- Fills the space between a bearing's outer ring and the housing cover, 3.5 mm nominal. Datum: the outer ring's front face, with the cover in front of it.
- Some housings are up to 0.3 mm short. The fitter must be able to take that off this piece on a surface grinder.
- Sits in a 190 mm H7 bore. The flat cover presses on it outside 183 mm diameter.
- The outer ring's front face is flat from 180 to 186.8 mm diameter.
- Roller ends, with 0.8 mm corner radii and reaching out to 179.6 mm diameter, can come 1.0 mm past the datum and must not touch.
- The shaft's bearing ring, 165 mm in diameter, passes through the middle.
- Clamping load only. Oil at 100 °C.
- 3,000 a year, supplied separately.

This is a spacer that must be flat, hard and safe to grind thinner. I turn it from 100Cr6 tube in one chucking and part it off, then harden it to 61 HRC and grind both faces and the outside.

The back has a recess 1.2 mm deep, 181.5 mm across at the face with a 45° side. It leaves 0.2 mm in front of the rollers at their furthest. Outside it, the back face still meets the outer ring from 181.5 to 186.8 mm, directly behind the cover's pressure, so clamping doesn't bend the ring.

The front face is plain, so 0.3 mm can come off it without changing the recess. The thinnest part goes from 2.3 to 2.0 mm.

The 175 mm bore clears the inner ring by 5 mm all round. The front edges are rounded, 1.6 mm outside and 1 mm at the bore, and the back edges are broken 0.2 mm.

The model, in CadQuery:

```python
"""Loose ring."""

import cadquery as cq

OUTSIDE = 190
CORNER = 1.6
EDGE = 0.2
LOOSE_BORE = 175
LOOSE_W = 3.5  # fills the space between the outer ring and the cover
LOOSE_BORE_CORNER = 1
RECESS_D, RECESS = 181.5, 1.2  # clears the roller ends, which come up to 1.0 past the outer ring's front face

# section in radius and height, with the 45 degree recess and the lower edge chamfers
ring = (
    cq.Workplane("XZ")
    .polyline(
        [
            (LOOSE_BORE / 2, RECESS + EDGE),
            (LOOSE_BORE / 2 + EDGE, RECESS),
            (RECESS_D / 2 - RECESS, RECESS),
            (RECESS_D / 2, 0),
            (OUTSIDE / 2 - EDGE, 0),
            (OUTSIDE / 2, EDGE),
            (OUTSIDE / 2, LOOSE_W),
            (LOOSE_BORE / 2, LOOSE_W),
        ]
    )
    .close()
    .revolve(360, (0, 0, 0), (0, 1, 0))
)

ring = ring.faces(">Z").edges(cq.selectors.RadiusNthSelector(-1)).fillet(CORNER)
ring = ring.faces(">Z").edges(cq.selectors.RadiusNthSelector(0)).fillet(LOOSE_BORE_CORNER)

result = ring
```
